A toy robot's wheel drive slows its motor in several stages. This piece makes two of them in each foot, so one design must fit both places: 800,000 a year. Heights are from the lower thrust face; mm.
- It runs on a fixed steel pin, Ø1.5, between thrust faces at 0 and 6.8.
- It is driven by a 10-tooth pinion, module 0.5, 20°, profile shift +0.3, whose teeth span 4.15 to 8.25 at least. Centre distance 10.05.
- It drives 30-tooth gears, module 0.5, shift -0.3, with teeth from 0.25 to 2.65. Centre distance 10.05.
- Neighbouring posts leave a radius of 8.2 round the upper teeth.
- Speed up to 1,250 rpm, greased.
- When a child pushes the robot along, a tooth of the slow stage carries 14 N.

Both centre distances are 10.05 mm, so at module 0.5 each pair has 40 teeth, with 0.05 mm of play. That makes this piece 30 teeth above and 10 below, 3:1 at each use. It takes the opposite shifts: -0.3 on the 30, and +0.3 on the 10, which would otherwise be undercut and weak.

I mould it in acetal, which runs on steel with little grease; cutting 800,000 gears would cost far more. The 30 teeth are 2.4 mm wide and 15.7 mm across. The pinion is 4.1 mm long, so the whole is 6.5 mm and has 0.3 mm of end play. At 14 N over 2.4 mm of engaged width, a pinion tooth sees about 39 MPa, against a yield near 65.

The bore is 1.62 mm, which leaves 1.2 mm under the pinion's roots. A ring sunk 1.1 mm into the large gear leaves web and rim both 1.3 mm thick, so it shrinks evenly and stays round. The gate goes into that ring, clear of the thrust face.

The model, in CadQuery:

```python
"""Compound gear, pinion down. z = 0 is the underside of the 30 teeth, 4.25 above the lower thrust face with the end play shared equally."""

import math
import cadquery as cq

MODULE = 0.5
SHIFT = 0.3
BACKLASH = 0.08
PINION_Z = 10
GEAR_Z = 30
GEAR_W = 2.4
PINION_W = 4.1
GEAR_PIN = (1.5, 12)


def tan(degrees):
    return math.tan(math.radians(degrees))


def polar(r, degrees):
    return r * math.cos(math.radians(degrees)), r * math.sin(math.radians(degrees))


def teeth(count, shift, start, end):
    """Involute teeth at 20 degrees about z, with fully rounded roots; one points to +x."""
    pitch = MODULE * count / 2
    base = pitch * math.cos(math.radians(20))
    tip = pitch + MODULE * (1 + shift)
    root = pitch - MODULE * (1.25 - shift)

    def involute(r):
        return math.tan(math.acos(base / r)) - math.acos(base / r)

    def width(r):
        half = (MODULE * (math.pi / 2 + 2 * shift * tan(20)) - BACKLASH) / (2 * pitch)
        return math.degrees(half + involute(pitch) - involute(max(r, base)))

    sin20 = math.sin(math.radians(20))
    foot = math.hypot(base, max(pitch * sin20 - MODULE * (1 - shift) / sin20, 0))
    middle = (foot + tip) / 2
    step = 360 / count

    profile = cq.Workplane("XY", origin=(0, 0, start)).moveTo(*polar(foot, -width(foot)))
    for k in range(count):
        angle = k * step
        profile = (
            profile
            .threePointArc(polar(middle, angle - width(middle)), polar(tip, angle - width(tip)))
            .lineTo(*polar(tip, angle + width(tip)))
            .threePointArc(polar(middle, angle + width(middle)), polar(foot, angle + width(foot)))
            .threePointArc(polar(root, angle + step / 2), polar(foot, angle + step - width(foot)))
        )
    return profile.close().extrude(end - start)


recess = (
    cq.Workplane("XZ")
    .polyline([(2.3, GEAR_W), (2.5, 1.3), (5.2, 1.3), (5.4, GEAR_W)])
    .close()
    .revolve(360, (0, 0, 0), (0, 1, 0))
)

gear = (
    teeth(GEAR_Z, -SHIFT, 0, GEAR_W)
    .union(teeth(PINION_Z, SHIFT, -PINION_W, 0))
    .cut(recess)
    .faces("<Z")
    .workplane(origin=(0, 0, 0))
    .hole(GEAR_PIN[0] + 0.12)
)

result = gear
```
